Please design the catch for a lid latch. It sits on a vertical 1.5 mm steel wall just below the deck on which the lid closes, and the wall can be reached from behind. A hand lever on the lid carries a 3 mm stainless cross pin, which a rubber link pulls upward. Measured from the wall's face and the deck, the latched pin lies 3.5 mm forward and 11 mm down, under 35 N; the link adds 14 N per mm, up to 70 N. Released, the pin rides 1 mm higher and swings out forward.

Pressing the lever home must draw the lid down and end in a clear snap. If the lever hangs down while the lid shuts, it must be turned aside. Nothing may stand above the deck. The lever's inside is 21.5 mm wide and leaves 8.7 mm in front of the wall down to 9.5 mm below the deck, then 7.1 mm. It is wiped with 70% ethanol. We build 300 machines a year.

The underside does the latching. A 30° ramp leads the incoming pin down to a crest 5.3 mm from the wall, which draws the lid shut. Behind the crest the surface rises again at 30° into a corner, where the link's pull holds the pin. Over the crest the link stretches about 0.5 mm more, so its pull peaks at 35 + 0.5 x 14 = 42 N. The push that takes the pin over the 30° slopes is at most 42 x tan 30° = 24 N without friction, and 42 x tan(30° + 11.3°) = 37 N with a friction coefficient of 0.2.

The crest is rounded to 1 mm so that the pin slides over it. The corner has a 1.4 mm radius, just under the pin's 1.5 mm, so the pin can settle fully.

The top slopes down and forward at about 43° from 0.3 mm below the deck, and pushes a hanging lever outward. The nose reaches about 8.3 mm, inside the lever's 8.7 mm. A width of 13 mm leaves 4.25 mm on each side.

It is milled from brass, which runs against stainless steel without seizing. Two M3 screws enter from behind the wall.

CAD program (CadQuery, mm):

```python
"""Keeper. Pressed home, the lever's pin rides down its ramp, draws the lid shut and snaps over the crest"""

from math import cos, radians, tan
import cadquery as cq

CATCH = (-3.5, -11)
PIN_D = 3
KEEPER_W, KEEPER_CREST, KEEPER_NOSE, KEEPER_RAMP = 13, -5.3, -8.7, 30


def pairs(*points):
    """Each point and its mirror image across x = 0."""
    return [(side * x, *rest) for x, *rest in points for side in (-1, 1)]


KEEPER_SCREWS = pairs((3.5, -6))


def keeper_outline():
    """Top, nose, crest, seat and foot."""
    slope, back, foot = tan(radians(KEEPER_RAMP)), CATCH[0] + PIN_D / 2, CATCH[1] - 0.5
    seat = CATCH[1] + PIN_D / 2 * (1 / cos(radians(KEEPER_RAMP)) + slope)
    crest = seat - (back - KEEPER_CREST) * slope
    return [(0, -0.3), (KEEPER_NOSE, crest + (KEEPER_CREST - KEEPER_NOSE) * slope), (KEEPER_CREST, crest), (back, seat), (back, foot), (0, foot)]


keeper = cq.Workplane("YZ").polyline(keeper_outline()).close().extrude(KEEPER_W / 2, both=True)
for (y, z), radius in zip(keeper_outline()[1:], (0.6, 1, 1.4)):
    keeper = keeper.edges("|X").edges(cq.selectors.NearestToPointSelector((0, y, z))).fillet(radius)

screw_holes = cq.Workplane("XZ").pushPoints(KEEPER_SCREWS).circle(3 / 2).extrude(-KEEPER_NOSE)

result = keeper.cut(screw_holes)
```
